- Job: carry loose equipment in a 19-inch rack from the two front posts alone.
- Datum: rack centreline, post front faces, bottom edge of the 2U panel.
- Panel: 482.6 mm wide, 88.1 mm high, against the post faces.
- Fixings: M6 rack screws at 232.55 mm each side, at heights of 5.95 and 82.15 mm.
- Room: 450 mm between posts; 350 mm behind them. A unit below reaches to 0.8 mm under the datum and must not be touched.
- Equipment: up to 380 x 260 x 75 mm. It needs air from below, 25 mm straps, and stops at front and rear.
- Load: 20 kg spread evenly or on 220 x 200 mm in the middle, without lasting bend, plus 250 N sideways at floor level.
- Mass: 3 kg at most.
- Indoors, light grey, safe to handle.
- 3,000 a year, at low cost.

With the load centred 148 mm behind the posts, 196 N gives 29 N m, or about 190 N on each lower screw. One blank of 1.9 mm S235 steel, laser cut, folded six times and powder coated, carries this without a joint.

The walls are full height at the ears, where the moment is greatest, and slope to 10 mm at the rear. The floor's underside is 2 mm above the ears' foot, which leaves 2.8 mm for sag. Lips 10 mm high stiffen the floor and stop equipment sliding.

The front lip ends 5.5 mm short of each wall because the ear's foot lies beside it in the blank. The notch there runs 8 mm back to ease the ear's fold. It remains the weak spot: full load and side push together may yield it locally, so that case needs a test.

Staggered 40 x 10 mm slots pass air, and straps for units up to 260 mm deep. Both need free space under the floor, which a full-height unit below takes away. The first row of each band is 20 mm from the front or rear face, so a centred 260 mm unit leaves 5 mm of slot open for the strap at each end. At 30 mm it would cover the outer slots, and the straps would suit only 240 mm.

The part in FreeCAD (millimetres):

```python
"""Shelf. x = 0 on the rack centreline, y = 0 at the front of the ears (1.9 mm before the post faces), z = 0 at their foot; y runs to the rear."""

import math

import FreeCAD as App
import Part
from FreeCAD import Vector

T = 1.9                     # 14 gauge, for the rated load at the foot of the ears
BEND_R = T                  # inside radius of all folds
FOLD = BEND_R + T           # outside radius
PANEL_W, PANEL_H = 482.6, 88.1
HOLES_X, HOLES_Z = 465.1, 76.2
MOUNT_L, MOUNT_W = 10.5, 6.6    # slots for M6 rack screws
EAR_R = 3
WIDTH, DEPTH = 442, 300     # passes the 450 between the posts
FLOOR_Z = 2                 # underside above the ears' foot, so the loaded floor clears the unit below
LIP_H = 10                  # both lips, and the rear end of the walls
LIP_GAP = 5.5               # front lip to wall, with room in the blank for the ear's foot
CORNER_R = 1                # on the corners that hands and cables meet
RELIEF = FOLD + 1           # depth of the corner notches from the outer faces, to clear the folds
RELIEF_R = 2                # their root radius
FRONT_RELIEF = 8            # the front ones run this far back, to ease the foot of the ear's fold
LIP_TOP = FLOOR_Z + LIP_H
WALL_X = WIDTH / 2 - T      # inner face of a wall
WALL_END = DEPTH - RELIEF
FRONT_LIP_X = WALL_X - LIP_GAP
REAR_LIP_X = WIDTH / 2 - RELIEF
VENT_L, VENT_W = 40, 10
VENT_PITCH, ROW_PITCH = 60, 20
VENT_MARGIN = 20            # from the front or rear face to the middle of the first row, for straps round 260 deep equipment
ROW_COUNTS = (6, 7, 6)
VENT_ROWS = [(y, count) for row, count in enumerate(ROW_COUNTS)
             for y in (VENT_MARGIN + row * ROW_PITCH, DEPTH - VENT_MARGIN - row * ROW_PITCH)]


def folded_section(start, corner, end):
    """Section of a sheet with one fold; the metal lies inside the angle of the three points."""
    leg_1 = start - corner
    leg_2 = end - corner
    length_1, length_2 = leg_1.Length, leg_2.Length
    leg_1.normalize()
    leg_2.normalize()

    def at(along_1, along_2):
        return corner + leg_1 * along_1 + leg_2 * along_2

    outer_mid = FOLD - FOLD * math.sqrt(0.5)
    inner_mid = FOLD - BEND_R * math.sqrt(0.5)
    outline = [
        Part.LineSegment(at(length_1, 0), at(FOLD, 0)),
        Part.Arc(at(FOLD, 0), at(outer_mid, outer_mid), at(0, FOLD)),
        Part.LineSegment(at(0, FOLD), at(0, length_2)),
        Part.LineSegment(at(0, length_2), at(T, length_2)),
        Part.LineSegment(at(T, length_2), at(T, FOLD)),
        Part.Arc(at(T, FOLD), at(inner_mid, inner_mid), at(FOLD, T)),
        Part.LineSegment(at(FOLD, T), at(length_1, T)),
        Part.LineSegment(at(length_1, T), at(length_1, 0)),
    ]
    return Part.Face(Part.Wire([curve.toShape() for curve in outline]))


def slot(length, width):
    """Cutter for a slot along x through the sheet, centred on the origin, from z = 0 up."""
    x = (length - width) / 2
    r = width / 2
    outline = [
        Part.LineSegment(Vector(-x, -r, 0), Vector(x, -r, 0)),
        Part.Arc(Vector(x, -r, 0), Vector(x + r, 0, 0), Vector(x, r, 0)),
        Part.LineSegment(Vector(x, r, 0), Vector(-x, r, 0)),
        Part.Arc(Vector(-x, r, 0), Vector(-x - r, 0, 0), Vector(-x, -r, 0)),
    ]
    face = Part.Face(Part.Wire([curve.toShape() for curve in outline]))
    return face.extrude(Vector(0, 0, T))


# Right half of the floor, with its wall; plain underside
shelf = folded_section(
    Vector(0, FOLD, FLOOR_Z), Vector(WIDTH / 2, FOLD, FLOOR_Z), Vector(WIDTH / 2, FOLD, PANEL_H)
).extrude(Vector(0, DEPTH - 2 * FOLD, 0))

# Ear, folded outward from the wall's front edge
ear = folded_section(
    Vector(WALL_X, RELIEF, 0), Vector(WALL_X, 0, 0), Vector(PANEL_W / 2, 0, 0)
).extrude(Vector(0, 0, PANEL_H))
ear = ear.makeFillet(EAR_R, [edge for edge in ear.Edges
                             if abs(edge.Length - T) < 0.01 and edge.CenterOfMass.x > PANEL_W / 2 - 0.01])
mount_slot = slot(MOUNT_L, MOUNT_W).rotated(Vector(0, 0, 0), Vector(1, 0, 0), -90)
mount_slots = [mount_slot.translated(Vector(HOLES_X / 2, 0, z))
               for z in ((PANEL_H - HOLES_Z) / 2, (PANEL_H + HOLES_Z) / 2)]
shelf = shelf.fuse(ear.cut(mount_slots)).removeSplitter()

# The wall slopes from the ear down to the height of the lips
slope = Part.Face(Part.makePolygon([
    Vector(WALL_X, FOLD, PANEL_H),
    Vector(WALL_X, WALL_END, LIP_TOP),
    Vector(WALL_X, DEPTH, LIP_TOP),
    Vector(WALL_X, DEPTH, PANEL_H),
    Vector(WALL_X, FOLD, PANEL_H),
])).extrude(Vector(T, 0, 0))
shelf = shelf.cut(slope)

# Front and rear lips
front_lip = folded_section(
    Vector(0, 0, LIP_TOP), Vector(0, 0, FLOOR_Z), Vector(0, LIP_H, FLOOR_Z)
).extrude(Vector(FRONT_LIP_X, 0, 0))
rear_lip = folded_section(
    Vector(0, DEPTH - LIP_H, FLOOR_Z), Vector(0, DEPTH, FLOOR_Z), Vector(0, DEPTH, LIP_TOP)
).extrude(Vector(REAR_LIP_X, 0, 0))
shelf = shelf.fuse(front_lip).fuse(rear_lip).removeSplitter()

# Front relief, where the folds of lip, wall and ear meet
front_relief = Part.makeBox(
    LIP_GAP + RELIEF, 2 * FRONT_RELIEF, 2 * RELIEF,
    Vector(FRONT_LIP_X, -FRONT_RELIEF, FLOOR_Z - RELIEF),
)
front_relief = front_relief.makeFillet(RELIEF_R, front_relief.Edges)
shelf = shelf.cut(front_relief)

# Rear relief, which leaves an open seam between lip and wall
rear_relief = Part.makeBox(2 * RELIEF, 2 * RELIEF, LIP_TOP, Vector(REAR_LIP_X, WALL_END, 0))
rear_relief = rear_relief.makeFillet(
    RELIEF_R, [edge for edge in rear_relief.Edges if abs(edge.Length - LIP_TOP) < 0.01])
shelf = shelf.cut(rear_relief).removeSplitter()

# Round the tips of the lips and the wall, and the inner corner of the ear's foot
corners = [edge for edge in shelf.Edges if abs(edge.Length - T) < 0.01 and edge.CenterOfMass.x > T]
tips = [edge for edge in corners if abs(edge.CenterOfMass.z - LIP_TOP) < 0.01]
foot = min((edge for edge in corners if abs(edge.CenterOfMass.z) < 0.01),
           key=lambda edge: edge.CenterOfMass.x)
shelf = shelf.makeFillet(CORNER_R, [*tips, foot])

shelf = shelf.fuse(shelf.mirror(Vector(0, 0, 0), Vector(1, 0, 0))).removeSplitter()

# Vents
vent = slot(VENT_L, VENT_W)
vents = [vent.translated(Vector((i - (count - 1) / 2) * VENT_PITCH, y, FLOOR_Z))
         for y, count in VENT_ROWS for i in range(count)]
result = shelf.cut(vents)
Part.show(result)
```
